- Job: close the opening under a welding robot's connector box, through which the foundry's core came out, and keep dust off the cables inside.
- Datum: the centre of the opening, in a milled face that looks down. The opening is about 65 × 169 mm, its long side along y.
- Six M5 threads, 8 mm deep, are in that face at x = −42 and +43, y = −92, 0 and +92.
- The face runs from x = −57 to +65 and to y = ±158. Beyond x = +65 the base steps down to the floor.
- The floor is 10 mm below the face, and nothing may touch it.
- No load beyond its own weight. Welding shop, dust.
- 1,000 a year.

This is a lid with no load and little height, so a flat plate is enough: 3 mm DC01 sheet, laser-cut and powder coated against rust.

Six 5.5 mm holes match the M5 threads. With button heads 2.75 mm high, plate and screws take 5.75 of the 10 mm, which leaves 4.25 mm above the floor.

Across the opening the plate is 100 mm wide, from x = −49 to +51. It overlaps the rim by 16 mm or more, and each hole keeps at least 4 mm of metal to the edge. It is 308 mm long, nearly the length of the milled face, with 8 mm corner radii. There are no bends or threads, so it comes off the laser ready to coat.

The model, in build123d:

```python
"""Hatch cover.

x and y count from the middle of the robot's base, so the centre of the opening lies at x = -223, y = 0.
z points up: z = 0 is the plate's underside, and its top at z = 3 bears on the milled face.
"""

import math
from build123d import *

def polar(radius, angle, about=(0, 0)):
    return about[0] + radius * math.cos(math.radians(angle)), about[1] + radius * math.sin(math.radians(angle))


def pad(x0, x1, y0, y1, r):
    """The four corner circles of a rounded rectangle."""
    return [(x1 - r, y1 - r, r), (x0 + r, y1 - r, r), (x0 + r, y0 + r, r), (x1 - r, y0 + r, r)]


def tangents(circles, grow=0):
    """Where a band round circles (x, y, r) meets and leaves each one, anticlockwise; a negative r is a hollow."""
    normals = []
    for (x0, y0, r0), (x1, y1, r1) in zip(circles, circles[1:] + circles[:1]):
        normals.append(math.degrees(math.atan2(y1 - y0, x1 - x0) - math.acos((r0 - r1) / math.hypot(x1 - x0, y1 - y0))))
    arcs = []
    for (x, y, r), into, out in zip(circles, normals[-1:] + normals, normals):
        sweep = (out - into) % 360 - 360 * (r < 0)
        arcs.append([polar(r + grow, into + sweep * part, (x, y)) for part in (0, 0.5, 1)])
    return arcs


def band(circles, grow=0):
    """The face inside a band of straights and arcs round circles, grown by so much."""
    if len(circles) == 1:
        return Face(Wire.make_circle(circles[0][2] + grow, Plane(circles[0][:2])))
    arcs, edges = tangents(circles, grow), []
    for arc, following in zip(arcs, arcs[1:] + arcs[:1]):
        edges += [Edge.make_three_point_arc(*arc), Edge.make_line(arc[2], following[0])]
    return Face(Wire(edges))


CLEAR = {3: 3.4, 4: 4.5, 5: 5.5, 6: 6.6, 8: 9, 10: 11, 14: 15.5}


def make_plate(outline, thickness, *holes):
    """A flat piece of sheet: its outline, less round holes (points, diameter) and other bands."""
    with BuildPart() as plate:
        with BuildSketch():
            add(band(outline))
            for hole in holes:
                if isinstance(hole, tuple):
                    with Locations(*hole[0]):
                        Circle(hole[1] / 2, mode=Mode.SUBTRACT)
                else:
                    add(band(hole), mode=Mode.SUBTRACT)
        extrude(amount=thickness)
    return plate.part


HATCH_POINTS = [(x, y) for x in (-265, -180) for y in (-92, 0, 92)]
SHEET = 3

result = make_plate(pad(-272, -172, -154, 154, 8), SHEET, (HATCH_POINTS, CLEAR[5]))
```
